- Closes a hobby servo's gear room, carries its shafts' upper ends and mounts it. Datum: centre of the plan, z up from the servo's base.
- Body below: seam at z 36.1, 65.5 x 29.5 mm, with a locating lip 1 mm high set 1.7 mm in from the outside.
- Six 2.2 mm tapping screws from below, tips at z 46.3; x ±30.1 and -11.1, y ±12.1.
- Grommets: 5.5 mm, 4 mm groove, on 75 x 18 mm, underside z 40, slipped in from the ends.
- Output bearing 14 x 5 mm at x 19, underside z 51; 470 N. Its 7 mm shaft leaves through the top.
- Flanged pin bushes, 4.2 mm at x -9 and 5.2 mm at x 3, seats at z 53.05.
- Wheels inside: 17.3 mm at x 3, up to z 52.4; 23.5 mm at x 19, up to z 48.2.
- Stop lug on the output: 3.2 mm wide, 9.8 mm radius, z 48.2 to 50.6. Stop it 95° each way from +x, at 2.35 N m.
- The output arm's hub turns above, from z 57.6. Dust, petrol mist. 20,000 a year.

Bearing seat, bush seats, stops and mounting ears all have to stay in line, so they are moulded as one piece in glass-filled nylon. The mould parts under the ears, where the cover is widest, and the walls draft away from there.

- The bearing is pressed into a 13.96 mm seat with a 1.5 mm wall. The wheel at x 3 passes close by, so the lower part of that wall has an 8 mm window. A rib ties the seat to both bush bosses.
- The stops are 2.2 mm thick and buttressed. At about 8.5 mm radius the lug pushes with 2.35 / 0.0085 = 276 N, on some 2 x 2.3 mm of face: 60 MPa.
- The shaft hole is 7.3 mm, which leaves grit a gap of only 0.15 mm a side.
- Ears are 4 mm thick to suit the grommets. Their holes open outward through 3.4 mm slots, and a rib stiffens each ear.
- The screws get about 8 mm of full thread in cored pilot holes.

CAD program (CadQuery, mm):

```python
"""Top cover."""

import math
import cadquery as cq

CASE_L, CASE_W, CASE_H = 66, 30, 57.1
CORNER_R = 1.2
EDGE_R, BLEND_R = 0.5, 0.25
DRAFT = 0.5
RIB = 1.1
LEAD_IN = 0.3
Z_LOW_SEAM = 5.8
Z_HIGH_SEAM = 36.1
SEAM_BREAK = 0.15  # on the rim of each cover, so that the seams show as fine grooves
LIP_T = 0.8
SCREW_INSET = 2.9
SCREW_MID_X = -11.1
SCREW_D = 2.2
SCREW_CLEAR_D, SCREW_PILOT_D = 2.4, 1.8
SCREW_X, SCREW_Y = CASE_L / 2 - SCREW_INSET, CASE_W / 2 - SCREW_INSET
CASE_SCREWS = [(x, y) for x in (-SCREW_X, SCREW_MID_X, SCREW_X) for y in (-SCREW_Y, SCREW_Y)]
COVER_WALL = 1.6
Z_SHOULDER, Z_ROOF = 52.3, 56
ROOF_FROM, ROOF_TO = -20.6, 28.8
PANEL_W, PANEL_R, PANEL_DRAFT = 26.4, 1, 8
PANEL_FOOT_X, PANEL_FROM, PANEL_TO = -26.7, -24.1, 1.8
PAD_FROM, PAD_TO, PAD_FOOT_X, Z_PAD = 5.6, 30, 31.4, 56.6
BOSS_D = 18
GATE_X, GATE_D, GATE_DEPTH, PIP_D = -0.8, 3, 0.6, 1.1
EAR_SPAN, EAR_W, EAR_T, EAR_R = 82.4, 27.6, 4, 0.6
Z_EAR = 40
EAR_HOLE_D, EAR_PITCH_X, EAR_PITCH_Y, EAR_SLOT_W = 5.5, 75, 18, 3.4
EAR_RIB_W, EAR_RIB_H, EAR_RIB_NOSE = 2.9, 2.4, 2.5
PINION_TEETH = 12
MODULE = {1: 0.4, 2: 0.4, 3: 0.5, 4: 0.6, 5: 0.8}  # by mesh, from the motor on
WHEEL_TEETH = {1: 38, 2: 48, 3: 36, 4: 28, 5: 28}
FACE = {1: 1.6, 2: 2, 3: 2.5, 4: 3.5, 5: 5}
CENTRES = {k: MODULE[k] * (PINION_TEETH + WHEEL_TEETH[k]) / 2 for k in MODULE}
OUTPUT_X = 19
SLOW_PIN_X = OUTPUT_X - CENTRES[5]  # carries gears 2 and 4
FAST_PIN_X = SLOW_PIN_X - CENTRES[4]  # carries gears 1 and 3
Z_FIRST_WHEEL, WHEEL_GAP = 35, 0.7  # end play takes 0.4 of the gap between two wheels at most
WHEEL_STACK = (1, 2, 3, 5, 4)
Z_WHEEL = {k: Z_FIRST_WHEEL + sum(FACE[below] + WHEEL_GAP for below in WHEEL_STACK[:n]) for n, k in enumerate(WHEEL_STACK)}  # undersides
STUB_PROUD, END_PLAY = 0.15, 0.1
Z_GEAR_TOP = Z_WHEEL[4] + FACE[4] + STUB_PROUD
FAST_PIN_D = 2
SLOW_PIN_D = 3
BUSH_WALL = 1.1
FLANGE_T = 0.4
BUSH_PRESS = 0.04
BUSH_SEAT_DEPTH = 1.9
BUSH_BOSS_WALL = 1.4
Z_COVER_BOSS = Z_GEAR_TOP + END_PLAY + FLANGE_T
BEARING_D = 14
UPPER_BORE, UPPER_W, Z_UPPER_BEARING = 7, 5, 51  # 687-2RS
SEAT_PRESS = 0.04
RING_RELIEF, SEAT_LEDGE, SEAT_WALL, WHEEL_WINDOW_W = 0.2, 0.7, 1.5, 8
SHAFT_HOLE_D = UPPER_BORE + 0.3
STOP_LUG_W = 3.2
STOP_LUG_H = 2.4
STOP_T, STOP_GAP, BUTTRESS_L = 2.2, 0.4, 7
TRAVEL = 95  # each way from neutral: pulses of 0.5 and 2.5 ms end 5 degrees short of the stops


def lean(height, angle=DRAFT):
    """How far a drafted wall moves over a height."""
    return height * math.tan(math.radians(angle))


def rise(profile, z, height):
    """A profile extruded up from z, narrowing with the draft."""
    return cq.Workplane("XY", origin=(0, 0, z)).placeSketch(profile).extrude(height, taper=DRAFT)


def hang(profile, z, depth):
    """A profile extruded down from z, narrowing with the draft."""
    return rise(profile, 0, depth).mirror("XY").translate((0, 0, z))


def cone(x, y, z, low_r, high_r, height):
    """An upright cone with its foot at z."""
    return cq.Solid.makeCone(low_r, high_r, height, cq.Vector(x, y, z))


def cylinder(x, y, z, radius, height):
    """An upright cylinder with its foot at z."""
    return cq.Solid.makeCylinder(radius, height, cq.Vector(x, y, z))


def case_outline(inset):
    """The case in plan, drawn in from its largest size."""
    return (
        cq.Sketch()
        .rect(CASE_L - 2 * inset, CASE_W - 2 * inset)
        .vertices()
        .fillet(CORNER_R if inset < LIP_T else EDGE_R)
    )


def screw_land(x, y, radius):
    """A round land at a case screw that runs out through the nearest walls."""
    reach = 4 * radius + 2
    out_x, out_y = (math.copysign(reach / 2 - radius, v) for v in (x, y))
    if x == SCREW_MID_X:
        return cq.Sketch().push([(x, y + out_y)]).slot(reach - 2 * radius, 2 * radius, angle=90)
    return cq.Sketch().push([(x + out_x, y + out_y)]).rect(reach, reach).reset().vertices().fillet(radius)


def bush_d(pin_d):
    return pin_d + 2 * BUSH_WALL


SEAM_INSET = lean(Z_HIGH_SEAM - Z_LOW_SEAM)
SEAT_R = (BEARING_D - SEAT_PRESS) / 2
EAR_INSET = SEAM_INSET - lean(Z_EAR - Z_HIGH_SEAM)  # the top cover is widest under its ears, where its mould parts
SHOULDER_X = CASE_L / 2 - EAR_INSET - lean(Z_SHOULDER - Z_EAR)
SLOPE = (Z_ROOF - Z_SHOULDER) / (SHOULDER_X + ROOF_FROM)
BACK_SLOPE = (Z_ROOF - Z_SHOULDER) / (SHOULDER_X - ROOF_TO)


def under_roof(drop):
    """The side view of the top cover, right across: a long shoulder at the motor's end, a short one at the output's."""
    top, over = Z_ROOF - drop, 1
    front_z, back_z = Z_SHOULDER - drop * math.hypot(1, SLOPE), Z_SHOULDER - drop * math.hypot(1, BACK_SLOPE)
    far = SHOULDER_X + over
    return (
        cq.Workplane("XZ")
        .polyline([
            (-far, 0), (far, 0), (far, back_z - BACK_SLOPE * over), (SHOULDER_X - (top - back_z) / BACK_SLOPE, top),
            ((top - front_z) / SLOPE - SHOULDER_X, top), (-far, front_z - SLOPE * over),
        ])
        .close()
        .extrude(CASE_W, both=True)
    )


def plinth(z, x0, x1, run0, run1):
    """A raised field on the roof with its top at z, from x0 to x1; its ends run out by run0 and run1 for each millimetre down."""
    sunk = z - Z_SHOULDER - 1
    sections = []
    for drop in (sunk, 0):
        low_x, high_x, y = x0 - run0 * drop, x1 + run1 * drop, PANEL_W / 2 + lean(drop, PANEL_DRAFT)
        corners = [(low_x, -y), (high_x, -y), (high_x, y), (low_x, y)]
        sections.append(cq.Wire.makePolygon([cq.Vector(px, py, z - drop) for px, py in corners], close=True))
    return (
        cq.Workplane(obj=cq.Solid.makeLoft(sections, True))
        .edges()
        .filter(lambda e: e.BoundingBox().zlen > 1)
        .fillet(PANEL_R)
        .faces(">Z")
        .edges()
        .fillet(BLEND_R)
    )


bevel = (PANEL_FROM - PANEL_FOOT_X) / (CASE_H - Z_SHOULDER - SLOPE * (SHOULDER_X + PANEL_FOOT_X))
back_bevel = (PAD_FOOT_X - PAD_TO) / (Z_PAD - Z_SHOULDER - BACK_SLOPE * (SHOULDER_X - PAD_FOOT_X))
cover = (
    rise(case_outline(EAR_INSET), Z_EAR, CASE_H - Z_EAR)
    .intersect(under_roof(0))
    .edges()
    .filter(lambda e: e.BoundingBox().zmin > Z_SHOULDER - 1)
    .fillet(EDGE_R)
    .union(hang(case_outline(EAR_INSET), Z_EAR, Z_EAR - Z_HIGH_SEAM))
    .faces("<Z")
    .edges()
    .chamfer(SEAM_BREAK)
)

# The bevel-edged panel that carries the label, and the lower pad and round boss at the output
cover = (
    cover.union(plinth(CASE_H, PANEL_FROM, PANEL_TO, bevel, lean(1, PANEL_DRAFT)))
    .union(plinth(Z_PAD, PAD_FROM, PAD_TO, lean(1, PANEL_DRAFT), back_bevel))
    .union(cone(OUTPUT_X, 0, Z_PAD, BOSS_D / 2, BOSS_D / 2 - EDGE_R, CASE_H - Z_PAD))
)

# Ears with their open holes and ribs
ears = (
    rise(cq.Sketch().rect(EAR_SPAN, EAR_W).vertices().fillet(EAR_R), Z_EAR, EAR_T)
    .faces(">Z")
    .edges()
    .fillet(BLEND_R)
)
slot_low, slot_high = EAR_SLOT_W / 2, EAR_SLOT_W / 2 + lean(EAR_T)
for x in (-EAR_PITCH_X / 2, EAR_PITCH_X / 2):
    for y in (-EAR_PITCH_Y / 2, EAR_PITCH_Y / 2):
        slot = (
            cq.Workplane("YZ", origin=(x, y, Z_EAR))
            .polyline([(-slot_low, 0), (slot_low, 0), (slot_high, EAR_T), (-slot_high, EAR_T)])
            .close()
            .extrude(math.copysign(EAR_SPAN - EAR_PITCH_X, x))
        )
        ears = ears.cut(slot.union(cone(x, y, Z_EAR, EAR_HOLE_D / 2, EAR_HOLE_D / 2 + lean(EAR_T), EAR_T)))
tip, z_rib = EAR_SPAN / 2 - 0.3, Z_EAR + EAR_T
ear_ribs = (
    cq.Workplane("XZ")
    .polyline([(-tip, z_rib), (tip, z_rib), (tip - EAR_RIB_NOSE, z_rib + EAR_RIB_H), (EAR_RIB_NOSE - tip, z_rib + EAR_RIB_H)])
    .close()
    .extrude(EAR_RIB_W / 2, both=True)
)
cover = cover.union(ears).union(ear_ribs)

# The gear room, round the screw bosses
x0, x1, z0, z1 = PANEL_FROM + 0.7, GATE_X - GATE_D, Z_SHOULDER - 1, CASE_H - COVER_WALL
panel_room = (
    cq.Workplane("XZ")
    .polyline([(x0 - bevel * (z1 - z0), z0), (x1 + lean(z1 - z0, PANEL_DRAFT), z0), (x1, z1), (x0, z1)])
    .close()
    .extrude(PANEL_W / 2 - COVER_WALL, both=True)
)
room = (
    rise(case_outline(SEAM_INSET + COVER_WALL), Z_HIGH_SEAM, CASE_H - Z_HIGH_SEAM)
    .intersect(under_roof(COVER_WALL))
    .union(panel_room)
)
for x, y in CASE_SCREWS:
    foot = screw_land(x, y, SCREW_D - lean(Z_HIGH_SEAM))
    head = screw_land(x, y, SCREW_D + lean(CASE_H - Z_HIGH_SEAM))
    room = room.cut(cq.Workplane("XY").placeSketch(foot, head.moved(cq.Location((0, 0, CASE_H)))).loft(ruled=True))
cover = cover.cut(room)

for x, y in CASE_SCREWS:  # pilot holes, cored up to the roof
    depth = (Z_ROOF if x == SCREW_MID_X else Z_SHOULDER) - COVER_WALL - Z_HIGH_SEAM
    pilot_r = SCREW_PILOT_D / 2 + 0.03
    cover = cover.cut(cone(x, y, Z_HIGH_SEAM, pilot_r, pilot_r - lean(depth), depth))
    cover = cover.cut(cone(x, y, Z_HIGH_SEAM, SCREW_CLEAR_D / 2, SCREW_PILOT_D / 2, 2 * LEAD_IN))

# Bosses of the pin bushes and the upper bearing, the rib that ties them, and the two buttressed stop shoulders
z_root = Z_ROOF - 0.4
cover = cover.union(
    cq.Workplane("XY", origin=((FAST_PIN_X + OUTPUT_X) / 2, 0, Z_COVER_BOSS + LEAD_IN))
    .box(OUTPUT_X - FAST_PIN_X, RIB, z_root - Z_COVER_BOSS - LEAD_IN, centered=(True, True, False))
)
for x, pin_d in ((FAST_PIN_X, FAST_PIN_D), (SLOW_PIN_X, SLOW_PIN_D)):
    radius = bush_d(pin_d) / 2 + BUSH_BOSS_WALL
    cover = cover.union(cone(x, 0, Z_COVER_BOSS, radius, radius + lean(z_root - Z_COVER_BOSS, 2), z_root - Z_COVER_BOSS))
    cover = cover.cut(cylinder(x, 0, Z_COVER_BOSS, (bush_d(pin_d) - BUSH_PRESS) / 2, BUSH_SEAT_DEPTH))

z_seat, z_ledge = Z_UPPER_BEARING + LEAD_IN, Z_UPPER_BEARING + UPPER_W
wheel_window = (  # cut back where the fourth wheel passes
    cq.Workplane("XY", origin=(OUTPUT_X - BEARING_D, 0, z_seat))
    .rect(BEARING_D * 2, WHEEL_WINDOW_W)
    .extrude(Z_COVER_BOSS - z_seat, taper=2 * DRAFT)
)
bearing_boss = cq.Workplane(
    obj=cone(OUTPUT_X, 0, z_seat, SEAT_R + SEAT_WALL, SEAT_R + SEAT_WALL + lean(z_root - z_seat, 2), z_root - z_seat)
).cut(wheel_window)
cover = cover.union(bearing_boss)

z_stop, z_hang, stop_r = Z_WHEEL[5] + FACE[5] + STOP_GAP, z_root - 0.6, SEAT_R + LEAD_IN
stop_l = CASE_W / 2 - COVER_WALL / 2 - stop_r
stop_y = STOP_LUG_W / 2 - lean(z_hang - z_stop - STOP_LUG_H)
shoulder = cq.Sketch().rect(stop_l, STOP_T).moved(
    cq.Location((OUTPUT_X, 0, 0), (0, 0, 1), TRAVEL) * cq.Location((stop_r + stop_l / 2, stop_y + STOP_T / 2, 0))
)
buttress = cq.Sketch().rect(BUTTRESS_L, COVER_WALL).moved(
    cq.Location((OUTPUT_X - STOP_LUG_W - BUTTRESS_L / 2, stop_r - LEAD_IN + COVER_WALL / 2, 0))
)
stop = hang(shoulder, z_hang, z_hang - z_stop).union(hang(buttress, z_hang, z_hang - z_stop))
cover = cover.union(stop).union(stop.mirror("XZ"))

bearing_seat = (  # seat of the 687-2RS bearing
    cq.Workplane("XZ", origin=(OUTPUT_X, 0, 0))
    .polyline([
        (0, z_seat), (SEAT_R + LEAD_IN, z_seat), (SEAT_R, z_seat + LEAD_IN), (SEAT_R, z_ledge), (SEAT_R - SEAT_LEDGE, z_ledge),
        (SEAT_R - SEAT_LEDGE, z_ledge + RING_RELIEF), (SHAFT_HOLE_D / 2, z_ledge + RING_RELIEF), (SHAFT_HOLE_D / 2, CASE_H), (0, CASE_H),
    ])
    .close()
    .revolve(360, (0, 0, 0), (0, 1, 0))
)
cover = cover.cut(bearing_seat)

# The sunk gate with its pip
cover = cover.cut(cone(GATE_X, 0, CASE_H - GATE_DEPTH, GATE_D / 2 - 0.1, GATE_D / 2, GATE_DEPTH))
cover = cover.union(cylinder(GATE_X, 0, CASE_H - GATE_DEPTH, PIP_D / 2, GATE_DEPTH))

result = cover
```
